A shelf for electronics goes inside a rover's body, above the motors; ten are needed a year. It rests on four pillars with M4 threads at ±112 mm across and ±130 lengthways from the body's middle. The body's gussets leave 280 mm across. It carries a mini-ITX computer (170 mm square, standard holes), a power board of 120 x 76 mm (six holes, 55 and 66 apart), an encoder board of 70 x 70 (four holes, 61 apart) and an inertial unit of 40 x 32 (two holes, 30 apart), about 1 kg in all. The computer's sockets face the rear, where its USB hub and aerials are; the stop button and charging socket are at the front. Leads from battery, drivers and encoders come up from below on both sides of the middle, and others run the body's length. The whole deck should be fitted with its boards on.

With 1 kg to carry on four pillars, a flat 2 mm sheet of 5052 is enough, cut by laser without a bend. It measures 250 x 330 mm, which leaves 15 mm on each side as it is lowered in.

The computer goes to the rear, centred 75 mm behind the middle, with its sockets toward hub and aerials. Power and encoder boards lie side by side at the front, near the stop button and charging socket. The inertial unit sits on the centre line between them and the computer.

To each side of that unit is a 30 mm hole for a rubber grommet, 58 mm from the centre line, so leads from below rise between the boards and don't chafe. Beside the computer, 40 mm of bare deck remains on each edge as a lane for the long leads.

Sixteen 4.2 mm holes take pressed-in standoffs, so every board is screwed on from above before the deck goes in.

The model, in build123d:

```python
"""Deck."""

from build123d import *

SHEET = 2
DECK = (250, 330)
DECK_POSTS = [(x, y) for x in (-112, 112) for y in (-130, 130)]
GROMMETS, GROMMET_HOLE = ((58, 42), (-58, 42)), 30
COMPUTER, COMPUTER_AT = 170, (0, -75)
ITX_HOLES = ((6.35, 10.16), (163.83, 33.02), (6.35, 165.1), (163.83, 165.1))  # mini-ITX: holes C, F, H and J from the rear corner at the card slot
COMPUTER_HOLES = [(COMPUTER / 2 - x, y - COMPUTER / 2) for x, y in ITX_HOLES]
IMU_AT = (0, 42)
IMU_HOLES = [(-15, 0), (15, 0)]
POWER_AT = (-40, 112)
POWER_HOLES = [(x, y) for x in (-55, 0, 55) for y in (-33, 33)]
ENCODER_AT = (64, 112)
ENCODER_HOLES = [(x, y) for x in (-30.5, 30.5) for y in (-30.5, 30.5)]
CLEAR = {2: 2.4, 3: 3.4, 4: 4.5, 5: 5.5, 6: 6.6, 8: 9}
CLINCH = {3: (4.2, 6.3, 1.5), 4: (5.4, 7.9, 2), 5: (6.4, 8.7, 2), 6: (8.7, 11, 4)}  # shank, body, height


def around(centre, offsets):
    return [(centre[0] + x, centre[1] + y) for x, y in offsets]


BOARD_POSTS = around(COMPUTER_AT, COMPUTER_HOLES) + around(POWER_AT, POWER_HOLES) + around(ENCODER_AT, ENCODER_HOLES) + around(IMU_AT, IMU_HOLES)

with BuildPart() as deck:
    with BuildSketch():
        RectangleRounded(*DECK, 10)
        for holes, d in ((DECK_POSTS, CLEAR[4]), (BOARD_POSTS, CLINCH[3][0]), (GROMMETS, GROMMET_HOLE)):
            with Locations(*holes):
                Circle(d / 2, mode=Mode.SUBTRACT)
    extrude(amount=SHEET)

result = deck.part
```
